Between the main pins of a 125 A plug stands a small control contact. It carries 2 A and must make last and break first, so that an upstream contactor drops before the power pins part.

From the plug's insert face, it reaches 32 mm forward at 6 mm diameter. Behind, an insulating carrier has a 6.4 mm hole with a seat at 3.5 mm, followed by an 8.4 mm tube. The power terminals and their cover occupy everything round it back to 56 mm. From there a tower surrounds it, 8.6 mm in bore and closed at 69.2 mm except for a 5 mm wire hole. The tower has a radial slot, 3.4 mm wide, centred at 64 mm and open to the rear.

A flexible core of 1 to 2.5 mm² has to be clamped from the side, through that slot. The contact must not turn in its tube. Plan on 20,000 a year.

The clamp can only be reached behind the power terminals, so this contact is long at the back: an 8 mm barrel runs 65.5 mm from the seat into the tower. It is turned from brass bar in one piece with the 6 mm pin, then bored, tapped and nickel plated. The pin's 28 mm² is ample for 2 A.

The 1 mm step between pin and barrel bears on the carrier's seat when the plug is pulled out.

For the core there is a 3.5 mm bore, 10 mm deep. It lies 0.75 mm off centre, which leaves 3 mm of wall on the screw's side, or six turns of M3.

The clamping screw stands out of the barrel into the tower's slot. It therefore also stops the pin from turning, and the barrel needs no flats.

CAD program (build123d, mm):

```python
"""Pilot pin, drawn along z from the plug's cable entry at z = 0.

The brief's insert face is FLOOR, at z = 215, and the pin's tip points to +z.
"""

from math import radians, tan
from build123d import *

LENGTH = 290
WALL = 3.5
EDGE = 0.5
SHROUD_L = 75
PILOT_D, PILOT_L = 6, 32  # short: it makes last and breaks first
FLOOR = LENGTH - SHROUD_L
SEAT = FLOOR - WALL  # carrier and barrels bear on this plane
TIP_R, TIP_L, TIP_DROP = 5, 4, 2
PILOT_BARREL_D = 8
PILOT_END = 146
PILOT_WIRE_D, PILOT_WIRE_DEPTH, PILOT_OFFSET = 3.5, 10, 0.75  # for 1 to 2.5 mm2
PILOT_CLAMP_D = 3
PILOT_CLAMP_Z = 151
PILOT_CONTACT = (FLOOR + PILOT_L, PILOT_BARREL_D, PILOT_END, PILOT_WIRE_D, PILOT_WIRE_DEPTH, PILOT_OFFSET, PILOT_CLAMP_D, [PILOT_CLAMP_Z])


def outline(*corners, plane=Plane.XZ):
    """A closed sketch through (u, v) or (u, v, corner radius)."""
    with BuildSketch(plane) as sketch:
        Polygon(*[c[:2] for c in corners], align=None)
        for u, v, radius in (c for c in corners if len(c) == 3):
            fillet(sketch.vertices().sort_by_distance((u, v, 0))[0], radius)
    return sketch.sketch


def contact(d, tip, barrel_d, end, wire_d, wire_depth, offset, clamp_d, clamp_z):
    """A pin and its terminal barrel; the clamping screws enter from +x."""
    with BuildPart() as pin:
        with BuildSketch(Plane.XZ):
            with BuildLine():
                Polyline((d / 2 - TIP_DROP, tip), (0, tip), (0, end), (barrel_d / 2, end), (barrel_d / 2, SEAT - EDGE),
                         (barrel_d / 2 - EDGE, SEAT), (d / 2, SEAT), (d / 2, tip - TIP_L))
                RadiusArc((d / 2, tip - TIP_L), (d / 2 - TIP_DROP, tip), -TIP_R)
            make_face()
        revolve(axis=Axis.Z)
        # Conductor bore and tapped holes
        r = wire_d / 2
        bore = outline((0, end), (r + EDGE, end), (r, end + EDGE), (r, end + wire_depth), (0, end + wire_depth + r * tan(radians(20))))
        revolve(Pos(-offset, 0) * bore, Axis((-offset, 0, 0), (0, 0, 1)), mode=Mode.SUBTRACT)
        with BuildSketch(Plane.YZ.offset(-offset)), Locations(*[(0, z) for z in clamp_z]):
            Circle(clamp_d / 2)
        extrude(amount=barrel_d, mode=Mode.SUBTRACT)
    return pin.part


result = contact(PILOT_D, *PILOT_CONTACT)
```
